Under the right front post of a folding wagon, this corner piece joins the post, a caster, a floor rod and a tow arm. From the centre of the post's foot, with x forward, y toward the wagon's middle and z up, the 60 x 50 mm post is held by M4 screws at x ±24.8, y ±19.8. The caster's stem turns on the z axis in two 12 x 28 x 8 mm bearings with outer faces at z −34 and 15 and a 33 mm spacer between their inner rings. It brings up to 530 N with 48 mm of trail. A floor rod 12.7 mm thick turns on a level 6 mm pin at (−51, 59.5, −18.7), runs rearward and inward at 26.6° to x, and presses down with about 200 N. A tow arm 16 mm thick swings down about a 6 mm pin along x at (72, 47.5, −16). Wet ground; 20,000 a year.

Four neighbours meet here at odd angles, so one moulding in PA6-GF30 replaces a machined block or a bracket assembly.

The caster sets the middle. Its 530 × 0.048 = 25 Nm becomes 620 N on each bearing, since their centres are 41 mm apart. On a 28 x 8 mm seat that is 2.8 MPa. The boss is about 34 mm across, leaving just under 3 mm round the bearings. The seats are moulded 0.3 mm small on each side and bored to 27.95 mm for a light press. The upper shoulder stands 0.15 mm clear, so the spacer sets the bearings' distance and not the plastic.

Round the boss is a 4 mm deck with a 30 mm high skirt of 2.6 mm walls, tied by ribs. The inner corners between them have radii of 1.3 to 1.6 mm.

The rod's slot is 13.3 mm wide and the arm's 16.8 mm. Both pin holes are drilled after moulding, to hold their line.

CAD program (CadQuery, mm):

```python
"""Right front housing."""

import math
import cadquery as cq

DRAFT = 0.6  # least draft of mouldings, degrees
ROOT, UPRIGHT = 1.3, 1.6  # inside radii of loaded mouldings, at a wall's foot and between two walls
PIN_HOLE = 6.2  # for the 6 mm pivot rivets
POST_X = 393  # inner faces
POST_Y = 259.5  # middle of a post
POST_DEPTH = 50
POST_LONG = 60
POST_MID = POST_X + POST_LONG / 2
POST_FOOT = 243
POST_WALL = 1.6
PORT_INSET = 5.2
PORT_R = 3.1
SPAN = 372  # from the wagon's middle forward to the floor rod's pin, unfolded
ROD_H = 25.4
HUB_PLATE = 6
ROD_Z = POST_FOOT - HUB_PLATE - ROD_H / 2
ROD_TURN = math.degrees(math.atan(0.5))  # the frame shrinks twice as much in length as in width
HUB_PIN = (30, 29)
ROD_PIN = (SPAN, HUB_PIN[1] + (SPAN - HUB_PIN[0]) / 2)
ROD_SLOT, ROD_CLEVIS, ROD_ROOM = 13.3, 20.8, 17.5
HOUSING_HIGH, HOUSING_LIP, HOUSING_IN, HOUSING_WALL, DECK = 30, 1.5, 53.5, 2.6, 4
RIB = 2.6
SCREW_SEAT = 7.2
SWIVEL_BOSS = 34.4
SWIVEL_LOW, SWIVEL_HIGH = -34, 15  # ends of the swivel's bearing boss
SEAT_TIGHT, SEAT_FLOAT = 0.05, 0.15  # bored bearing seats in nylon: interference, end float
HANDLE_X = 495
TOW_POST_PIN = (212, 227)
TOW_SLOT = 16.8
TOW_CLEVIS = 25.2


def taper(x0, x1, y0, y1, r, z0, z1, draft=DRAFT):
    """A drafted block with corner radius r that has its size at z0 and narrows toward z1."""
    ends = []
    for z, by in ((z0, 0), (z1, abs(z1 - z0) * math.tan(math.radians(draft)))):
        sketch = cq.Sketch().rect(x1 - x0 - 2 * by, y1 - y0 - 2 * by)
        if r:
            sketch = sketch.vertices().fillet(r - by)
        ends.append(sketch.moved(cq.Location(cq.Vector((x0 + x1) / 2, (y0 + y1) / 2, z))))
    return cq.Workplane("XY").placeSketch(*ends).loft(ruled=True)


def pocket(x0, x1, y0, y1, r, floor, mouth):
    """The core of a pocket, which widens toward its mouth."""
    return taper(x0, x1, y0, y1, r, floor, mouth, -DRAFT)


def boss(at, d, z0, z1, draft=DRAFT):
    """A round boss, or with a negative draft the core of a hole, d across at z0."""
    end = d / 2 - abs(z1 - z0) * math.tan(math.radians(draft))
    return cq.Workplane(obj=cq.Solid.makeCone(d / 2, end, abs(z1 - z0), cq.Vector(*at, z0), cq.Vector(0, 0, z1 - z0)))


def rib(x0, x1, y0, y1, root, tip):
    """A rib between two points that share x or y."""
    dx, dy = RIB / 2 * (x0 == x1), RIB / 2 * (y0 == y1)
    return taper(x0 - dx, x1 + dx, y0 - dy, y1 + dy, 0, root, tip)


def on_lug(shape):
    """Places a shape where the floor rod's pin lies in the housing, along the rod's direction."""
    return shape.rotate((0, 0, 0), (0, 0, 1), ROD_TURN).translate((ROD_PIN[0] - POST_MID, ROD_PIN[1] - POST_Y, 0))


def inside_corners(body, wanted):
    """The wanted ones of the sharp edges at which two faces meet in a hollow."""
    sides = {}
    for face in body.faces().vals():
        for edge in face.Edges():
            if wanted(edge):
                sides.setdefault(edge, []).append(face.normalAt(edge.positionAt(0.5)).normalized())
    solid = body.val()
    # a small step out of one face and into the other stays in the material only in a hollow
    return [
        edge
        for edge, normals in sides.items()
        if normals[0].cross(normals[-1]).Length > 0.3
        and solid.isInside(edge.positionAt(0.5) + (normals[0] - normals[-1]) * 0.01)
    ]


def uprights(body, high):
    """The inside corners between walls that are at least that high."""
    return inside_corners(body, lambda edge: abs(edge.endPoint().z - edge.startPoint().z) > high - 0.1)


def roots(body, z):
    """The inside corners at the foot of the walls that stand on that level."""
    return inside_corners(body, lambda edge: abs(edge.positionAt(0.5).z - z) < 0.01)


# the post's screw ports, the two on the inner side first
ports = [(su * (POST_LONG / 2 - PORT_INSET), sv * (POST_DEPTH / 2 - PORT_INSET)) for sv in (-1, 1) for su in (-1, 1)]
BEARINGS = {"6001": (12, 17.1, 28, 8)}  # bore, shoulder, outside, width

u, v = HANDLE_X - POST_MID, TOW_POST_PIN[0] - POST_Y
side, low, high = POST_LONG / 2, SWIVEL_LOW, SWIVEL_HIGH
skirt = -HOUSING_HIGH
edge_x, edge_y, edge_r = side + HOUSING_LIP, POST_DEPTH / 2 + HOUSING_LIP, PORT_INSET + HOUSING_LIP
wall = HOUSING_WALL + 0.3

# Deck, skirt, the floor rod's clevis and the tow handle's nose
body = (
    taper(-edge_x, edge_x, -HOUSING_IN, edge_y, edge_r, skirt, 0)
    .union(on_lug(taper(-11, 40, -ROD_CLEVIS / 2, ROD_CLEVIS / 2, 1.5, skirt, 0)))
    .union(taper(side - 8, u + TOW_CLEVIS / 2, v - 11, v + 26, 3, skirt, 0))
    .cut(pocket(-edge_x + wall, edge_x - wall, -HOUSING_IN + wall, edge_y - wall, edge_r - wall, -DECK, skirt))
    .cut(on_lug(pocket(ROD_ROOM + 3.6, 42, -7.3, 7.3, UPRIGHT, -DECK, skirt)))
    .cut(pocket(side - 5, u - TOW_CLEVIS / 2 + 0.3, v - 8.1, v + 23.1, UPRIGHT, -DECK, skirt))
    .cut(pocket(u - 16, u + TOW_CLEVIS / 2 - 2.9, v + 15, v + 23.1, UPRIGHT, -DECK, skirt))
    .cut(on_lug(pocket(-15, ROD_ROOM, -ROD_SLOT / 2, ROD_SLOT / 2, 1, skirt, 0)))
)

# The lips that place the post
lip = taper(-2.5, 2.5, -1, 1, 0.5, 0, 4, 3)
for x, y in ports:
    body = body.union(lip.translate((x - math.copysign(PORT_R + 2.9, x), math.copysign(POST_DEPTH / 2 - POST_WALL - 1.1, y), 0)))

body = body.cut(pocket(u - TOW_SLOT / 2, u + TOW_SLOT / 2, v - 15, v + 11.5, 1, skirt, 0))
for line in ((-side, side, 0, 0), (0, 0, 1.5 - HOUSING_IN, POST_DEPTH / 2), (0, side - 0.5, -30, -30)):
    body = body.union(rib(*line, -DECK, skirt))
body = body.union(boss((0, 0), SWIVEL_BOSS, -DECK, low))

# Rounds the corners between deck, skirt, ribs and bosses, and keeps a flat seat for each post screw
body = body.newObject(uprights(body, HOUSING_HIGH - DECK)).fillet(UPRIGHT)
body = body.newObject(roots(body, -DECK)).fillet(ROOT)
for at in ports:
    body = body.cut(boss(at, SCREW_SEAT, -DECK, -DECK - ROOT, -3))

body = body.union(boss((0, 0), 34, 0, high))
body = body.newObject([max(roots(body, 0), key=lambda edge: edge.Length())]).fillet(ROOT)

# The shoulders of two 6001 seats
seat = (BEARINGS["6001"][2] - SEAT_TIGHT) / 2
lower, upper = low + 8, high - 8 - SEAT_FLOAT
lead = 14.4 - seat
bore = (
    cq.Workplane("XZ")
    .polyline([
        (0, low), (14.4, low), (seat, low + lead), (seat, lower), (12.8, lower), (12.5, -2),
        (12.7, upper), (seat, upper), (seat, high - lead), (14.4, high), (0, high),
    ])
    .close()
    .revolve(360, (0, 0, 0), (0, 1, 0))
)
screws = cq.Workplane("XY", origin=(0, 0, -DECK)).pushPoints(ports).circle(4.4 / 2).extrude(DECK)
rod_pin = on_lug(
    cq.Workplane("XZ", origin=(0, 0, ROD_Z - POST_FOOT)).circle(PIN_HOLE / 2).extrude(ROD_CLEVIS / 2 + 1, both=True)
)
tow_pin = (
    cq.Workplane("YZ", origin=(u, v, TOW_POST_PIN[1] - POST_FOOT))
    .circle(PIN_HOLE / 2)
    .extrude(TOW_CLEVIS / 2 + 1, both=True)
)

result = body.cut(bore).cut(screws).cut(rod_pin).cut(tow_pin).mirror("XZ")
```
